Each side of a robot's work chamber is closed by a 3 mm tinted acrylic panel. Behind it we want a metal wall that takes the fixings, carries a lamp and leaves a view of the deck.

Datum: centre of the fixing pattern; y horizontal, z up.
- Corner posts leave an opening from y -260 to +260. The base's rim is at z -334.2, the roof at z +337.7.
- Eight caps with M5 studs pass through the acrylic at y 0 and ±242, z 0 and ±283, except the centre. Each 9 mm neck must bear on the wall. Six enter threaded fins behind it; the two at y 0 take nuts.
- Lamp: 300 x 20 mm, 110 g, inside, on pressed M3 studs at y ±140, z 181.8.
- View: at least 360 x 340 mm, centred near z -60.

160 a year. It is lifted off for cleaning.

Flat sheet is all this needs: the posts carry the chamber, and the wall carries only a lamp and the clamping of eight caps. I cut it from 1.5 mm 5052 by laser, with no bends, and paint it black. The laser leaves its edges square and sharp, and hands meet them whenever the wall is lifted off: those of the outline and the window are broken by 0.3 mm on both faces before painting. The holes stay square: a break would take 0.3 mm off the ring under each nut and neck, and leave the pressed studs less sheet to grip.

The outline is 518 x 671 mm, which leaves 1 mm to each post and about 0.5 mm to rim and roof. The window is 410 x 385 mm with R10 corners, centred at z -59. Above it a band 204 mm high stays closed for the lamp, whose lower edge is 38 mm clear of the window.

The six cap holes at the posts are 6.6 mm. That gives the M5 studs room for the posts' tolerance and still leaves each 9 mm neck a ring 1.2 mm wide to bear on. The caps therefore tighten against metal, and the acrylic stays free to expand. The two stud holes are reamed to 3 mm after cutting, since the studs are pressed in.

The two cap holes at y 0 are 5.5 mm. An M5 nut bears on a face only 6.9 mm across, so round a 6.6 mm hole it would have a ring of just 0.15 mm and would dig into the edge. These two caps meet no post and need no room for its tolerance: 5.5 mm gives the nut a ring of 0.7 mm, and the neck one of 1.75 mm.

The model, in CadQuery:

```python
"""Side wall, drawn flat about the centre of the fixing pattern: x is the chamber's y, y its z, and the thickness runs outward along z."""

import cadquery as cq

CLEAR = {3: 3.4, 4: 4.5, 5: 5.5, 6: 6.6, 8: 9, 12: 13, 16: 17}  # ISO 273 clearance holes
FLOAT = {4: 5.5, 5: 6.6, 8: 11, 12: 15, 16: 20}  # oversize holes, where welded or folded pieces meet
EDGE_BREAK = 0.3  # on the edges that hands meet


def grid(xs, ys):
    return [(x, y) for y in ys for x in xs]


def pair(half, middle=0):
    return middle - half, middle + half


BASE_TOP = 216
SKIN = 1.5
RIM_GAP = 2
DECK_TOP = BASE_TOP - SKIN - RIM_GAP
ROOF_TOP, ROOF_T = 894, 6
ROOF_Z = ROOF_TOP - ROOF_T
MID_Z = (ROOF_Z + DECK_TOP) / 2
LINER_T = 1.5
PANEL_Y, PANEL_Z = 259, (BASE_TOP + 0.5, ROOF_Z - 0.5)
SIDE_WINDOW, SIDE_WINDOW_Z, SIDE_WINDOW_R = (410, 385), 491, 10
CAP_Y = 242
CAP_Z = 283
CAPS = [p for p in grid((-CAP_Y, 0, CAP_Y), (-CAP_Z, 0, CAP_Z)) if p != (0, 0)]
LAMP_Z = 732
LAMP_BOLTS = 280


def oblong(xs, ys, r):
    return (
        cq.Workplane("XY")
        .center(sum(xs) / 2, sum(ys) / 2)
        .rect(xs[1] - xs[0], ys[1] - ys[0])
        .extrude(LINER_T)
        .edges("|Z")
        .fillet(r)
    )


outline = oblong(pair(PANEL_Y), [z - MID_Z for z in PANEL_Z], 2)
window = oblong(pair(SIDE_WINDOW[0] / 2), pair(SIDE_WINDOW[1] / 2, SIDE_WINDOW_Z - MID_Z), SIDE_WINDOW_R)

wall = outline.cut(window).faces("|Z").edges().chamfer(EDGE_BREAK)  # outline and window; the holes stay square

result = (
    wall.faces(">Z")
    .workplane(origin=(0, 0, 0))
    .pushPoints([p for p in CAPS if p[0]])
    .hole(FLOAT[5])
    .pushPoints([p for p in CAPS if not p[0]])
    .hole(CLEAR[5])  # these two take nuts, which need the wider ring
    .pushPoints(grid(pair(LAMP_BOLTS / 2), (LAMP_Z - MID_Z,)))
    .hole(3)
)
```
